On our crawler two parallel arms carry each blade, and a hydraulic cylinder between them lifts it. Your part joins the arms and takes the cylinder's force into them. There are two blades a machine, so 200 a year.

The arms are steel hollow section, 80 mm high, 60 wide and 5 thick, with 210 mm between their inner faces. Two 12 mm ears, centred 39 mm either side of the middle, stand on your part and will be notched to suit it. They hold the cylinder's pin 93 mm above your part's axis and 36 mm toward the arms' pivot. The cylinder's eye, 60 mm across, must swing freely on that pin.

When the blade takes a blow, the cylinder pushes with 41 kN, mostly along the arms. Expect mud and hosing down.

The pin lies well above the joint, so the force twists this part as well as bending it. That calls for a closed section. I use the arms' own stock, 80 × 60 × 5 mm in S355, sawn square to 210 mm and welded between them.

- Bending: each ear brings 20.6 kN, 66 mm from an arm. That is 1,360 N m on 21,900 mm³, the rounded corners allowed for, or 62 MPa.
- Twist: even if the ears had no other support, each half would carry 1,570 N m with the blade at its lowest, or 38 MPa of shear.

The 80 mm side stands upright, level with the arms. Its top is then 40 mm above the axis, and the cylinder's eye clears it by 23 mm.

Welding closes both ends, so a 5 mm hole lets the hot air out. It lies in the underside, 75 mm from the middle, clear of the ears.

The model, in FreeCAD:

```python
"""Arm tie."""

import FreeCAD as App
import Part
from FreeCAD import Vector

VENT = 5
VENT_AT = 75
TUBE_W = 80
TUBE_H = 60
TUBE_T = 5
ARM_Y = 135


def rounded_bar(w, h, r, x0, x1):
    bar = Part.makeBox(x1 - x0, w, h, Vector(x0, -w / 2, -h / 2))
    return bar.makeFillet(r, [e for e in bar.Edges if e.BoundBox.XLength > 1])


def tube(w, h, t, x0, x1):
    """Hollow section along X, w across Y and h across Z."""
    outer = rounded_bar(w, h, 2 * t, x0, x1)
    inner = rounded_bar(w - 2 * t, h - 2 * t, t, x0, x1)
    return outer.cut(inner)


p = tube(TUBE_H, TUBE_W, TUBE_T, TUBE_H / 2 - ARM_Y, ARM_Y - TUBE_H / 2)
p = p.cut(Part.makeCylinder(VENT / 2, TUBE_T, Vector(VENT_AT, 0, -TUBE_W / 2)))

result = p
Part.show(result)
```
